- The front end of a hydraulic cylinder on a robot: it guides and seals the rod, and links the oil to two gas accumulators.
- Datum: the block's rear face, x = 0, and the rod's axis; z up.
- From behind: a barrel of 65 mm outside and 50 mm bore enters 8 mm. Four M10 tie rods on a 56 mm square pass through.
- Rod 28 mm. Bought parts for it: wiper 38 × 5, bush 32 × 15, seal 38 × 7.
- Two accumulators, 96 mm across, M18 × 1.5, lie beside the barrel, above and below it.
- Four M12 × 1.5 ports: gauge, filling, bursting disc, plug.
- The robot's arm sweeps past the upper front edge: keep x + z under 148 mm.
- Pressure: 272 bar in use, 315 at most: the bursting disc opens at 300 ± 5 %.
- Dust and hose water outside.
- Make 300 a year.

Everything here is a bore in a solid body, so the block is milled from squared C45, 61 × 76 × 216 mm. There are no pipes that could leak.

The accumulators' ports lie 86 mm above and below the rod. With a 48 mm radius the vessels then clear the barrel by 5.5 mm.

One 8 mm gallery from each end runs into the oil chamber round the rod, and the 16.5 mm drillings of the accumulators' ports pass right through it, so no sliver of metal is left inside. The gauge port meets the upper gallery from the side, the filling port the lower one. The plug closes the upper gallery's end and the bursting disc the lower one's, where its taller head is out of the arm's way.

From the front the rod meets wiper, bush and seal, in that order, so dust reaches neither bush nor seal. The seal sits in a closed groove 8 mm wide, with solid metal on both sides.

A 25 mm bevel takes off the upper front edge. The block then reaches x + z = 144 mm, inside the limit.

The part in CadQuery (millimetres):

```python
"""Balancer block. Here x counts from the cylinder's rear pivot, so the block's rear face lies at x = 350."""

import cadquery as cq

LEAD = 1  # lead-in of pilots and seats
PRESS = 0.04
CLEAR = {3: 3.4, 4: 4.5, 5: 5.5, 6: 6.6, 8: 9, 10: 11, 12: 13.5, 16: 17.5, 20: 22, 24: 26}
PLUG = (12, 1.5)  # thread of the four ports: diameter and pitch
BALANCER_W = 76
BARREL_D = 65
BARREL_SEAT = 8
BLOCK_X, BLOCK_L, BLOCK_H, GALLERY_X = 350, 61, 216, 372
BLOCK_BEVEL = 25  # on the block's upper front edge, which the lower arm passes as it leans back into its stop
TIE_PITCH = 56
VESSEL_Z = 86
GAUGE_Z = 58
VESSEL_THREAD, VESSEL_DRILLING = (18, 1.5), 30  # the tap drill of an accumulator's port goes right through the oil gallery
ROD_D = 28
ROD_SEAL = (38, 7)
GUIDE_BUSH = (32, 15)
WIPER = (38, 5)
CHAMBER, SEAL_GROOVE_AT = (44, 19), 24  # the oil chamber behind the rod seal; depth from the block's front to the seal's heel


def ports(plane, points, thread, depth, drill, drilling):
    """Tapped ports with their drillings, running along the plane's normal."""
    d, pitch = thread
    places = plane.pushPoints(points)
    tapped = places.circle(d / 2).extrude(depth)
    core = places.circle((d - pitch) / 2).extrude(depth + 2 * pitch)
    drilled = places.circle(drill / 2).extrude(drilling)
    return tapped.union(core).union(drilled)


BLOCK_FRONT = BLOCK_X + BLOCK_L
CHAMBER_X = BLOCK_X + BARREL_SEAT
CHAMBER_END = CHAMBER_X + CHAMBER[1]
ROD_SEAL_SEAT = BLOCK_FRONT - SEAL_GROOVE_AT
BUSH_SEAT = BLOCK_FRONT - WIPER[1]

barrel_r = BARREL_D / 2
chamber_r = CHAMBER[0] / 2
rod_r = (ROD_D + 0.2) / 2
seal_r = ROD_SEAL[0] / 2
bush_r = (GUIDE_BUSH[0] - PRESS) / 2
wiper_r = (WIPER[0] - PRESS) / 2

# the stepped bore from the barrel's seat to the wiper, as (x, radius)
bore = (
    cq.Workplane("XZ")
    .polyline([
        (BLOCK_X, 0),
        (BLOCK_X, barrel_r + LEAD),
        (BLOCK_X + LEAD, barrel_r),
        (CHAMBER_X, barrel_r),
        (CHAMBER_X, chamber_r + LEAD),
        (CHAMBER_X + LEAD, chamber_r),
        (CHAMBER_END, chamber_r),
        (CHAMBER_END, rod_r + LEAD),
        (CHAMBER_END + LEAD, rod_r),
        (ROD_SEAL_SEAT - ROD_SEAL[1] - 1, rod_r),
        (ROD_SEAL_SEAT - ROD_SEAL[1] - 1, seal_r),
        (ROD_SEAL_SEAT, seal_r),
        (ROD_SEAL_SEAT, rod_r),
        (BUSH_SEAT - GUIDE_BUSH[1], rod_r),
        (BUSH_SEAT - GUIDE_BUSH[1], bush_r),
        (BUSH_SEAT - LEAD, bush_r),
        (BUSH_SEAT, bush_r + LEAD),
        (BUSH_SEAT, wiper_r),
        (BLOCK_FRONT - LEAD, wiper_r),
        (BLOCK_FRONT, wiper_r + LEAD),
        (BLOCK_FRONT, 0),
    ])
    .close()
    .revolve(360, (0, 0, 0), (1, 0, 0))
)

ties = (
    cq.Workplane("YZ", origin=(BLOCK_X, 0, 0))
    .rarray(TIE_PITCH, TIE_PITCH, 2, 2)
    .circle(CLEAR[10] / 2)
    .extrude(BLOCK_L + 1)
)

vessel_ports = ports(
    cq.Workplane("YZ", origin=(BLOCK_X, 0, 0)), [(0, VESSEL_Z), (0, -VESSEL_Z)],
    VESSEL_THREAD, 15, VESSEL_THREAD[0] - VESSEL_THREAD[1], VESSEL_DRILLING,
)
gallery_end = ports(
    cq.Workplane("XY", origin=(GALLERY_X, 0, -BLOCK_H / 2)), [(0, 0)],
    PLUG, 14, 8, BLOCK_H / 2 - 20,
)
side_ports = ports(
    cq.Workplane("ZX", origin=(GALLERY_X, -BALANCER_W / 2, 0)), [(GAUGE_Z, 0), (-GAUGE_Z, 0)],
    PLUG, 15, 5, BALANCER_W / 2,
)

result = (
    cq.Workplane("XY", origin=(BLOCK_X + BLOCK_L / 2, 0, 0))
    .box(BLOCK_L, BALANCER_W, BLOCK_H)
    .edges(">Z and >X")
    .chamfer(BLOCK_BEVEL)
    .cut(bore)
    .cut(ties)
    .cut(vessel_ports)
    .cut(gallery_end)
    .cut(gallery_end.mirror("XY"))
    .cut(side_ports)
)
```
